The fixed divider of a pneumatic vane drive separates the two air chambers and stops the vane at both ends. Datum: shaft axis at the chamber's middle; z along the shaft, +y toward the ports.

- Chamber: bore 32 mm, end walls at z = ±20, corner radius 3.
- Turning hub: 18 mm, with soft ring lips widening to 19.8 mm from z = ±18.6 to the end walls.
- Two steel pins 3 x 45, at radius 12.4, 40 degrees either side of +y, held in both end walls.
- Two cushions lie on faces at y = 4.85, centred on x = ±11.8. Their 2.2 mm studs, at z = ±14, have barbs that catch 2.4 mm behind.
- Stop force: 650 N toward +y on either cushion.
- A closed soft seal in the plane x = 0, about 2.4 mm wide, is moulded on.
- Air enters through 2.5 mm holes 18 degrees either side of +y, at z = 5.5 (−x side) and −5.5 (+x side), and must reach the cushions' faces at z = ±7.
- 20,000 a year.

One arc does all of it, in PA6-GF30 moulded round the two pins, so they need no fitting.

Each side ends in a stop plate 2.4 mm thick, as the barbs require. Behind it six ribs at 7 mm pitch stand 0.1 mm off the bore. In a blow they lean on it. Without that, the nearer pin would take 650 x 19.8/15.9 = 810 N, which is 57 MPa in shear at each end, with bending on top.

The gaps between the ribs are the air ways. Each port hole opens into one, and windows of 2.4 x 4 mm at z = ±7 let the air through the plate. The stud holes are countersunk, to lead the barbs in.

Toward the hub a shell keeps 0.6 mm clear and widens near the ends for the ring lips. In the middle a spine has a groove all round, 2.4 mm wide and 0.6 mm deep, which keys the seal.

CAD program (build123d, mm):

```python
"""Divider core. Moulded round both dowel pins."""

from functools import cache
from math import cos, radians, sin, tan
from build123d import *

DRAFT = 1
BLEND = 0.8
BORE_D, HUB_D, CHAMBER_L, CORNER_R = 32, 18, 40, 3
LEAD_IN = 0.3
BORE_R = BORE_D / 2
HUB_R = HUB_D / 2
WALL_Z = CHAMBER_L / 2
SPLINE_Z = 19.3
BLADE_T = 6
PIN_D, PIN_L, PIN_R, PIN_ANGLE = 3, 45, 12.4, 50
BACK_PLAY, SIDE_PLAY = 0.1, 0.2  # to the bore, on which the ribs lean under a blow, and to each end wall
SHELL_R, SHELL_END_R, SHELL_END_Z = 9.6, 10.4, 18  # inside of the arc, wider at the ring lips
SPINE_T, CHANNEL_W, CRADLE_T = 4.4, 5.4, 0.6
RIB_T, RIB_PITCH, RIBS, RIB_BLEND = 1.8, 7, 6, 0.4
BEAD_W = 2.4
BEAD_FOOT = 1.5
GROOVE_DEPTH = 0.6
BEAD_BEVEL = (1.1, 1.5)  # across and along the chamber, the slope of a ring lip as fitted
CUSHION_T = 2
CUSHION_X = 11.8
CUSHION_GIVE = 0.15  # the pins' play and the half degree of cushioning, which both lie within the swing
STOP_PLATE_T = 2.4
WINDOW_W, WINDOW_L = 2.4, 4  # air way through plate and cushion
STUD_D = 2.2
STOP_FACE = BLADE_T / 2 - CUSHION_GIVE + CUSHION_T
STOP_BACK = STOP_FACE + STOP_PLATE_T
WINDOW_Z, STUD_Z = RIB_PITCH, 2 * RIB_PITCH
SLOPE = tan(radians(DRAFT))


def polar(r, angle, z=0):
    return Vector(r * cos(radians(angle)), r * sin(radians(angle)), z)


PIN_PLACES = [polar(PIN_R, angle) for angle in (PIN_ANGLE, 180 - PIN_ANGLE)]


def half_section(points, plane=Plane.XZ):
    """A closed outline of (radius, height) points, to be revolved."""
    with BuildSketch(plane) as section:
        with BuildLine():
            Polyline(*points, close=True)
        make_face()
    return section.sketch


def chamber_room(gap=0, end_gap=0):
    """The chamber with its rounded corners, smaller by gap at the bore and by end_gap at each end."""
    with BuildPart(mode=Mode.PRIVATE) as room:
        Cylinder(BORE_R - gap, CHAMBER_L - 2 * end_gap, rotation=(0, 0, -90))
        fillet(room.edges().filter_by(GeomType.CIRCLE), CORNER_R)
    return room.part


def bead_outline(x, reach, bevel=BEAD_BEVEL):
    """The divider's seal at x: it reaches so far past hub, bore and end walls, and is bevelled where it meets the ring lips."""
    inner, outer, end = HUB_R - reach, BORE_R + reach, WALL_Z + reach
    side = [(inner, end - bevel[1]), (inner + bevel[0], end), (outer, end)]
    with BuildSketch(Plane.YZ.offset(x), mode=Mode.PRIVATE) as outline:
        with BuildLine():
            Polyline(*side, *[(y, -z) for y, z in reversed(side)], close=True)
        make_face()
        fillet(outline.vertices().group_by(Axis.X)[-1], CORNER_R + reach)
    return outline.sketch


def hub_end(points):
    """A solid about the axis with the same outline of (radius, height) points at both ends."""
    with BuildPart(mode=Mode.PRIVATE) as solid:
        revolve(half_section([*points, *[(r, -z) for r, z in reversed(points)]], Plane.YZ), Axis.Z)
    return solid.part


def rib_gap():
    """One air way between two ribs. It widens by the draft, and leaves the shell, which cradles the pin up to its middle."""
    pin, depth = PIN_PLACES[0], BORE_R - STOP_BACK
    with BuildPart(mode=Mode.PRIVATE) as gap:
        with BuildSketch() as way:
            with Locations((SPINE_T / 2, STOP_BACK)):
                Rectangle(BORE_R, BORE_R, align=Align.MIN)
            Circle(PIN_R, mode=Mode.SUBTRACT)
            Rectangle(2 * (pin.X + CRADLE_T) + PIN_D, 2 * pin.Y, mode=Mode.SUBTRACT)
            fillet([v for v in way.vertices() if Vector(v).length < BORE_R], RIB_BLEND + 0.05)
        extrude(amount=RIB_PITCH, both=True)
        with BuildSketch(Plane.XZ.offset(-BORE_R)):
            Rectangle(2 * BORE_D, RIB_PITCH - RIB_T + 2 * depth * SLOPE)
        extrude(amount=depth + 1, taper=DRAFT, mode=Mode.INTERSECT)
        flanks = gap.faces().sort_by(Axis.Z)
        fillet([e for e in flanks[0].edges() + flanks[-1].edges() if e.center().Y < BORE_R - 0.1 and e.center().X < BORE_R], RIB_BLEND)
    return gap.part


@cache
def divider_body():
    """A shell along the hub with a stop plate at each side, ribs that lean on the bore, and a grooved spine for the bead."""
    front = Plane.XZ.offset(-STOP_FACE)
    with BuildPart(mode=Mode.PRIVATE) as body:
        add(chamber_room(BACK_PLAY, SIDE_PLAY))
        add(hub_end([(0, WALL_Z), (SHELL_END_R, WALL_Z), (SHELL_END_R, SPLINE_Z), (SHELL_R, SHELL_END_Z)]), mode=Mode.SUBTRACT)
        split(bisect_by=front, keep=Keep.BOTTOM)
        gap = rib_gap()
        with Locations(*[Location((0, 0, (k - (RIBS - 2) / 2) * RIB_PITCH), (0, turn, 0)) for k in range(RIBS - 1) for turn in (0, 180)]):
            add(gap, mode=Mode.SUBTRACT)
        # The channel round the spine, and the groove in it
        for width, depth in ((CHANNEL_W, BEAD_FOOT), (BEAD_W, BEAD_FOOT + GROOVE_DEPTH)):
            with BuildSketch(Plane.YZ):
                Rectangle(BORE_D, CHAMBER_L)
                add(Plane.YZ.to_local_coords(bead_outline(0, -depth)), mode=Mode.SUBTRACT)
            extrude(amount=width / 2, both=True, mode=Mode.SUBTRACT)
        # Air windows, and countersunk holes for the cushions' studs
        with BuildSketch(front):
            with GridLocations(2 * CUSHION_X, 2 * WINDOW_Z, 2, 2):
                RectangleRounded(WINDOW_W, WINDOW_L, BLEND)
        extrude(amount=-STOP_PLATE_T, mode=Mode.SUBTRACT)
        with Locations(front), GridLocations(2 * CUSHION_X, 2 * STUD_Z, 2, 2):
            CounterSinkHole(STUD_D / 2, STUD_D / 2 + LEAD_IN, STOP_PLATE_T, counter_sink_angle=60)
    return body.part


with BuildPart() as core:
    add(divider_body())
    with Locations(*PIN_PLACES):
        Cylinder(PIN_D / 2, PIN_L, rotation=(0, 0, -90), mode=Mode.SUBTRACT)

result = core.part
```
